- This plate closes the body of a folding octocopter and holds its arms down. x is from the centre line, y aft, in mm.
- Arms: 19.05 square tubes underneath, on M3 pivots at (±60.5, -70) and (±60.5, 74). Flight headings are 30° forward and 28° aft of straight out, with an M3 lock bolt 26 behind each pivot. At full thrust each tube pushes up about 110 N close outside its pivot.
- Three posts to the lower plate, at (0, -130.3) and (±42.2, 110.7), should stay with this plate when it is lifted off.
- Folded front legs come in to (±63, -38); propellers stay beyond x ±100.
- To be reached from above: a memory card at (0, 106), and bolts stowed in two groups, 11 x 14 between centres, round (±24.6, 139).
- A 2.4 GHz receiver hangs underneath. Customers strap extras on top.
- Outdoor use; 2,000 a year.

With a receiver directly below, carbon or aluminium would screen it. The plate is 1.6 mm glass-epoxy, routed and drilled as a bare board.

Lobes carry the pivots out to x ±60.5, and the waist between them clears the folded legs. Each lobe is tied to the lower plate by its pivot screw, right beside the place where the tube pushes up.

Six windows, 22.5 x 16.5 mm at 28.7 mm pitch, run down the middle and leave 12.2 mm webs. The last is centred at y 112, over the memory card. Two rear ports of 18.5 x 27 mm open over the stowed bolts. Long 3 mm slots on both sides of the windows take straps for extras.

The post holes are 4.2 mm, so knurled posts press in and lift off with the plate. The two rear ones are 4.7 mm from the edge, which leaves little to spare for pressing.

The model, in build123d:

```python
"""Top plate."""

import math
from build123d import *

SHEET = 1.6  # black glass-epoxy (G10, FR4) without copper
M3_CLEAR = 3.3
PIVOT_X = 60.5
FRONT_Y = -70.0
REAR_Y = 74.0
LOCK_S = 26.0  # pivot to the hole of the flight lock bolt
FRONT_FLIGHT, FRONT_STOWED = -30.0, 61.0  # headings of the right arms from +x at which the lock holes line up
REAR_FLIGHT, REAR_SWEPT = 28.0, 43.0
BODY_OUTLINE = [(24.5, -148.5, 8), (33, -143.5, 6), (52.5, -92, 4), (66, -85, 4), (71.5, -56, 5), (58, -32, 8),
                (53.5, 30, 3), (70.5, 58, 3), (63, 91, 8), (47.5, 107, 8), (38.5, 164, 10), (24, 179.5, 10)]
WINDOW_W, WINDOW_L, WINDOW_R, WINDOW_Y, WINDOW_PITCH, WINDOWS = 22.5, 16.5, 3.0, -31.5, 28.7, 6
PORT_W, PORT_L, PORT_R = 18.5, 27.0, 6.0
PORTS = [(13.8, -80.0), (24.6, 139.0)]
PORT_TIE, PORT_TIE_W, PORT_TIE_L = 13.0, 3.0, 4.8  # tie slots on both sides of each port
STRAP_X, STRAP_W, STRAP_L, STRAP_YS = 31.7, 3.0, 31.5, (-23.5, 31.0, 102.5)
AERIAL_SLOT, AERIAL_SLOT_W, AERIAL_SLOT_L = (20.3, -59.3), 12.5, 7.0
TIE_SLOT_W = 2.5
TIE_SLOTS = [(33.4, -129, 6.5, 70), (44.6, -100, 6.5, 70), (48, 18, 7.5, 90), (39.6, 3, 6.5, 0)]  # x, y, length, angle
LOBE_WINDOW = [(38.5, 38.5, 1.3), (53, 38.5, 1.3), (61.5, 52, 2), (57.5, 56, 2)]
CLUSTER_X, CLUSTER_YS, CLUSTER_ACROSS, CLUSTER_ALONG = 45.3, (-34.8, 90.6), 14.0, 19.0
CLUSTER_LARGE, CLUSTER_SMALL = 5.0, 4.0
SIDE_HOLES = [(40.4, -12.6), (40.4, 26.0)]
NOSE_Y, TAIL_Y, END_HOLE_X = -144.2, 175.0, 22.0
CENTRE_HOLE_YS = (-130.3, -105.3)
REAR_HOLE = (42.2, 110.7)
NYLON_SCREW = (30.8, -99.0)  # with the one at the nose, the three points of an accessory mount
POSTS = [(0, CENTRE_HOLE_YS[0]), REAR_HOLE, (-REAR_HOLE[0], REAR_HOLE[1])]
POST_HOLE = 4.2


def both(*points):
    """Each point and its mirror image across the body's centre line."""
    return [(side * x, y) for x, y in points for side in (1, -1)]


def polar(r, angle, origin=(0, 0)):
    return (origin[0] + r * math.cos(math.radians(angle)), origin[1] + r * math.sin(math.radians(angle)))


def rounded(corners):
    """A polygon through (x, y, radius) with every corner rounded."""
    with BuildSketch() as shape:
        with BuildLine():
            Polyline([c[:2] for c in corners], close=True)
        make_face()
        for x, y, radius in corners:
            fillet(shape.vertices().sort_by_distance((x, y, 0))[0], radius)
    face = shape.sketch.face()
    return face if face.normal_at().Z > 0 else -face


def whole(half):
    return half + [(-x, y, r) for x, y, r in reversed(half)]


def body_sketch():
    """What both plates share: the outline, the arms' holes and the nose."""
    locks = [polar(-LOCK_S, a, (PIVOT_X, FRONT_Y)) for a in (FRONT_FLIGHT, FRONT_STOWED)]
    locks += [polar(-LOCK_S, a, (PIVOT_X, REAR_Y)) for a in (REAR_FLIGHT, REAR_SWEPT)]
    with BuildSketch() as shape:
        add(rounded(whole(BODY_OUTLINE)))
        with Locations(*both((PIVOT_X, FRONT_Y), (PIVOT_X, REAR_Y), *locks, (END_HOLE_X, NOSE_Y), (END_HOLE_X, TAIL_Y), NYLON_SCREW), (0, NOSE_Y)):
            Circle(M3_CLEAR / 2, mode=Mode.SUBTRACT)
        for x, y, length, angle in TIE_SLOTS[:2]:
            for side in (1, -1):
                with Locations((side * x, y)):
                    SlotOverall(length, TIE_SLOT_W, rotation=side * angle, mode=Mode.SUBTRACT)
    return shape.sketch


with BuildPart() as plate:
    with BuildSketch():
        add(body_sketch())
        with Locations(*[(0, WINDOW_Y + k * WINDOW_PITCH) for k in range(WINDOWS)]):
            RectangleRounded(WINDOW_W, WINDOW_L, WINDOW_R, mode=Mode.SUBTRACT)
        with Locations(*both(*PORTS)):
            RectangleRounded(PORT_W, PORT_L, PORT_R, mode=Mode.SUBTRACT)
        (front_x, front_y), (rear_x, rear_y) = PORTS
        with Locations((0, front_y), *both((2 * front_x, front_y), (rear_x - PORT_TIE, rear_y), (rear_x + PORT_TIE, rear_y))):
            SlotOverall(PORT_TIE_L, PORT_TIE_W, rotation=90, mode=Mode.SUBTRACT)
        with Locations(*both(*[(STRAP_X, y) for y in STRAP_YS])):
            SlotOverall(STRAP_L, STRAP_W, rotation=90, mode=Mode.SUBTRACT)
        with Locations(*both(AERIAL_SLOT)):
            RectangleRounded(AERIAL_SLOT_W, AERIAL_SLOT_L, WINDOW_R, mode=Mode.SUBTRACT)
        for side in (1, -1):
            add(rounded([(side * x, y, r) for x, y, r in LOBE_WINDOW]), mode=Mode.SUBTRACT)
            for x, y, length, angle in TIE_SLOTS[2:]:
                with Locations((side * x, y)):
                    SlotOverall(length, TIE_SLOT_W, rotation=angle, mode=Mode.SUBTRACT)
        with Locations(*both(*[(CLUSTER_X, y) for y in CLUSTER_YS])):
            with GridLocations(CLUSTER_ACROSS, 0, 2, 1):
                Circle(CLUSTER_LARGE / 2, mode=Mode.SUBTRACT)
            with GridLocations(0, CLUSTER_ALONG, 1, 2):
                Circle(CLUSTER_SMALL / 2, mode=Mode.SUBTRACT)
        with Locations(*both(*SIDE_HOLES)):
            Circle(CLUSTER_SMALL / 2, mode=Mode.SUBTRACT)
        with Locations((0, CENTRE_HOLE_YS[1])):
            Circle(M3_CLEAR / 2, mode=Mode.SUBTRACT)
        with Locations(*POSTS):
            Circle(POST_HOLE / 2, mode=Mode.SUBTRACT)
    extrude(amount=SHEET)

result = plate.part
```
